A driverless van's computers should come out of its nose as one unit, towards the front. Design the carrier; how things are arranged on it is up to you.

Two steel uprights, 40 mm wide, stand 800 mm apart between centres. Each has M6 threads at −370, 0 and +370 mm from the carrier's mid-height, which lies 645 mm above the uprights' feet. A crossbar flush with them, 40 mm high, lies 10 mm above mid-height, with M6 threads 130 mm either side of the middle.

To carry (mm), screwed from behind with M6, 14 mm in from the corners:
- two computers 300 × 220, four screws each
- two screws each, bottom left and top right as seen from the front with the long side level: telematics 160 × 110, navigation 120 × 100, two fuse boxes 180 × 120, zone controller 170 × 110
- a control board on four pillars, 108 × 78 apart, in a bonded box 140 × 160 whose cover has four M6 screws, 184 × 110 apart

That is 12 kg, shaken at up to 5 g. 300 a year.

The units need one flat face that can be reached from behind on the bench, so the carrier is a folded sheet: 3 mm aluminium 5052-H32, which bends well and keeps the lifted weight down. It is 830 mm wide, to lap both uprights, and about 820 mm high.

A flat sheet would drum between uprights 760 mm apart. The top and bottom edges are therefore folded back by 35 mm. These flanges are 756 mm long and pass between the uprights with 2 mm free at each side. Two screws into the crossbar hold the middle.

The computers, the heaviest units, stand upright in the top half with the telematics box between them. The rest sits below the crossbar, so no unit's screw lands on it or on an upright. Eight screws from the front free the whole panel. Laser-cut holes make later changes of units cheap. The holes for pillars and clinch nuts are drilled in a jig, because those press in and need a close fit.

CAD program (build123d, mm):

```python
"""Equipment panel, seen from the front: x to the right, y up from mid-height, z towards the viewer from its front face."""

from build123d import *

SIDES = (-1, 1)  # the van's right and left
X, Y, Z = Vector(1, 0, 0), Vector(0, 1, 0), Vector(0, 0, 1)
CUT = Mode.SUBTRACT
CLEAR = {3: 3.4, 4: 4.5, 5: 5.5, 6: 6.6, 8: 9, 10: 11, 12: 13.5, 14: 15.5, 16: 17.5, 20: 22}


def outline(points, plane=Plane.XY, r=0):
    """A closed sketch through (u, v) or (u, v, corner radius)."""
    with BuildSketch(plane) as sketch:
        Polygon(*[p[:2] for p in points], align=None)
        radii = {p[:2]: p[2] if len(p) > 2 else r for p in points}
        for radius in sorted(set(radii.values()) - {0}):
            fillet([sketch.vertices().sort_by_distance(p)[0] for p in radii if radii[p] == radius], radius)
    return sketch.sketch


def corners(u0, u1, v0, v1):
    return [(u0, v0), (u1, v0), (u1, v1), (u0, v1)]


def across(axis, at=0):
    """The plane across an axis. Its (u, v) are (y, z) across X, (x, z) across Y and (x, y) across Z."""
    return Plane.YZ.offset(at) if axis == X else Plane.XZ.offset(-at) if axis == Y else Plane.XY.offset(at)


def prism(axis, start, end, points, r=0, mode=Mode.ADD):
    extrude(outline(points, across(axis, start), r), end - start, dir=axis, mode=mode)


def block(x0, x1, y0, y1, z0, z1, r=0, mode=Mode.ADD):
    prism(Z, z0, z1, corners(x0, x1, y0, y1), r, mode)


def at(point, way):
    """The place whose z axis points along way."""
    return Plane(Vector(point), z_dir=Vector(way)).location


def pegs(d, points, way, length, mode=Mode.ADD):
    with Locations(*[at(p, way) for p in points]):
        Cylinder(d / 2, length, align=(Align.CENTER, Align.CENTER, Align.MIN), mode=mode)


def holes(d, points, way, depth):
    pegs(d, points, way, depth, CUT)


def folded(axis, start, end, line, t, mode=Mode.ADD, bend=1.5):
    """Sheet of thickness t along a middle line, bent to an inside radius of so many thicknesses."""
    left, right = [], []
    for k, p in enumerate(line):
        a, b = (Vector(*q) for q in (line[max(k - 1, 0)], line[min(k + 1, len(line) - 1)]))
        into, onward = (Vector(*p) - a if k else b - a).normalized(), (b - Vector(*p) if k < len(line) - 1 else b - a).normalized()
        out = Z.cross(into + onward) * (t / 2 / (1 + into.dot(onward)))
        turn = into.cross(onward).Z
        radii = (0, 0) if abs(turn) < 1e-6 else (bend * t, bend * t + t) if turn > 0 else (bend * t + t, bend * t)
        left.append((p[0] + out.X, p[1] + out.Y, radii[0]))
        right.append((p[0] - out.X, p[1] - out.Y, radii[1]))
    prism(axis, start, end, left + right[::-1], mode=mode)


CLINCH_HOLE = 8.7


def feet(size, count):
    """The tapped holes under a unit of that size: four at its corners, or two on a diagonal."""
    x, y = size[0] / 2 - 14, size[1] / 2 - 14
    return [(-x, -y, 0), (x, y, 0), (-x, y, 0), (x, -y, 0)][:count]


def foot_points(units):
    """units: name -> (size, number of screws, places on the plate)"""
    return [(place * Pos(p)).position for size, count, places in units.values() for place in places for p in feet(size, count)]


RAIL_Y = 400
ZONE_SIZE = (170, 110, 42)
UPRIGHT = 40
PANEL_T = 3
PANEL_SIZE = (830, 820)
PANEL_UNITS = {"Computer": ((300, 220, 75), 4, [Pos(side * 200, 220) * Rot(0, 0, 90) for side in SIDES]), "Telematics box": ((160, 110, 40), 2, [Pos(0, 220) * Rot(0, 0, 90)]),
               "Navigation unit": ((120, 100, 40), 2, [Pos(-130, -130) * Rot(0, 0, 90)]), "Fuse box": ((180, 120, 60), 2, [Pos(side * 270, -130) * Rot(0, 0, 90) for side in (1, -1)]),
               "Zone controller": (ZONE_SIZE, 2, [Pos(-20, -340)])}
PANEL_BAR_V = 10
PANEL_BOLTS = [*((side * RAIL_Y, v, 0) for side in SIDES for v in (-370, 0, 370)), *((side * 130, PANEL_BAR_V, 0) for side in SIDES)]  # it comes off to the front, with all its units
BOARD_AT = (60, -130)
BOARD_SIZE = (120, 90)
BOARD_HOLES = [(a * (BOARD_SIZE[0] / 2 - 6), b * (BOARD_SIZE[1] / 2 - 6), 0) for a in SIDES for b in SIDES]
BOARD_COVER_SCREWS = [(a * 92, b * 55, 0) for a in SIDES for b in SIDES]

x, y = PANEL_SIZE
with BuildPart() as part:
    block(-x / 2, x / 2, 20 - y / 2, y / 2 - 20, -PANEL_T, 0, 10)
    folded(X, UPRIGHT / 2 + 2 - RAIL_Y, RAIL_Y - UPRIGHT / 2 - 2, [(-y / 2, -35), (-y / 2, -PANEL_T / 2), (y / 2, -PANEL_T / 2), (y / 2, -35)], PANEL_T)
    holes(CLEAR[6], foot_points(PANEL_UNITS) + PANEL_BOLTS, -Z, PANEL_T)
    holes(4.2, [Vector(BOARD_AT) + p for p in BOARD_HOLES], -Z, PANEL_T)
    holes(CLINCH_HOLE, [Vector(BOARD_AT) + p for p in BOARD_COVER_SCREWS], -Z, PANEL_T)

result = part.part
```
